Every leg of a drying rack ends in a removable foot, and this part joins the two. It is welded on top of a 25 mm round foot bar, whose axis is the datum. The leg is a square tube with a 22.6 mm bore, and its lower end comes 17 mm above that axis. The buyer drives two M6 screws through the leg's inner face, 30 and 70 mm above the axis, and each needs at least 5 mm of thread. When one end of the foot bar carries all the weight, the joint is bent sideways by 46 N·m. Rain gets into the leg and must run out at the bottom. Paint adds about 0.07 mm to each face. Make 40,000 a year.

I use 22 mm square tube, which leaves 0.6 mm in the leg's bore before painting. It reaches 90 mm above the bar's axis, so 73 mm is inside the leg to resist the sideways bending. That bending stresses it to about 51 MPa.

The wall is 2 mm, so that countersunk M6 rivet nuts can sit flush in 9 mm holes. Proud heads would stop the leg sliding on. The screws then pull the spigot flat against the leg's inner wall.

The lower end is cut to a 25 mm saddle that fits the foot bar. Between the bar's top and the leg's end 4.5 mm stays free for the weld.

An 8 mm notch at the lowest point of two opposite sides is left unwelded, and rain drains there. The part is S355, rolled from galvanised strip, then sawn and drilled in one jig.

CAD program (OpenSCAD, mm):

```openscad
// Foot spigot.

$fn = 96;

CORNER = 0.8;
WELD_GAP = 4.5;  // from a spigot's root to the end of its tube: room for a 3 mm fillet weld
FOOT_SPIGOT = 22;
FOOT_SPIGOT_L = 90;  // its length counts from the foot bar's axis
SPIGOT_WALL = 2;
FOOT_DRAIN = 8;  // a notch at the lowest point on each side of the saddle
FOOT_DRAIN_AT = 9;
NUT_HOLE = 9;
NUT_HEAD = 11.3;
FOOT_SCREWS = [13, 53];  // from the post's lower end
FOOT_D = 25;
CROWN = FOOT_D / 2 + WELD_GAP;  // the post's end above the foot bar's axis
eps = 0.01;

module rounded_square(size, r) {
    offset(r = r) square(size - 2 * r, center = true);
}

module square_tube(size, wall, length) {
    bore = size - 2 * wall;
    linear_extrude(length)
        difference() {
            rounded_square(size, CORNER + wall);
            rounded_square(bore, CORNER);
        }
}

// saddle for the foot bar
module saddle() {
    rotate([90, 0, 0])
        cylinder(d = FOOT_D, h = 2 * FOOT_SPIGOT, center = true);
}

module drain() {
    translate([0, 0, FOOT_DRAIN_AT])
        rotate([0, 90, 0])
            cylinder(d = FOOT_DRAIN, h = 2 * FOOT_SPIGOT, center = true);
}

// 90 degree countersunk hole, from z = 0 upwards
module csk_hole(d, head, depth) {
    translate([0, 0, -eps]) {
        cylinder(d = d, h = depth + 2 * eps);
        cylinder(d1 = head + 2 * eps, d2 = d, h = (head - d) / 2 + eps);
    }
}

module spigot() {
    difference() {
        square_tube(FOOT_SPIGOT, SPIGOT_WALL, FOOT_SPIGOT_L);
        saddle();
        for (z = FOOT_SCREWS)
            translate([FOOT_SPIGOT / 2, 0, CROWN + z])
                rotate([0, -90, 0])
                    csk_hole(NUT_HOLE, NUT_HEAD, SPIGOT_WALL);
        drain();
    }
}

spigot();
```
